Cable wheels sit side by side on fixed axles, one every 7 mm. In four places of each machine a wheel isn't needed, and something has to fill its place so that the others keep their line.

The axle is 7.97 mm in diameter. Next to the empty place there may be a wheel's inner bearing ring, which is 12 mm across its end and stands only 0.15 mm proud of the turning wheel. On the other side there is a flat cheek or a 12 mm clip. The row has 0.1 to 0.2 mm of end play in all, and the filler must not use it up.

It carries no cable and hardly any side force. Annual need: 160.

This is a plain ring, 7 mm long like the bearing ring whose place it takes, so the row keeps its end play. The bore is 8.1 mm, loose enough to slip over the axle together with the wheels.

The outside is 12 mm, the same as the end of the bearing's inner ring. It then bears on the ring's full face and stays away from the wheel, which turns only 0.15 mm behind that face; a wider ring could rub on it.

With no load to speak of, aluminium bar does. The ring is turned and then faced to length in soft jaws, since the length is the one size that matters.

The model, in CadQuery:

```python
"""Axle spacer 7."""

import cadquery as cq

AXLE_D = 8


def make_ring(bore, outside, width):  # washers, shims, bushes, retaining rings, bearing rings, spacers
    return cq.Workplane("XY").circle(outside / 2).circle(bore / 2).extrude(width)


shaft = AXLE_D
length = 7

result = make_ring(shaft + 0.1, shaft + 4, length)
```
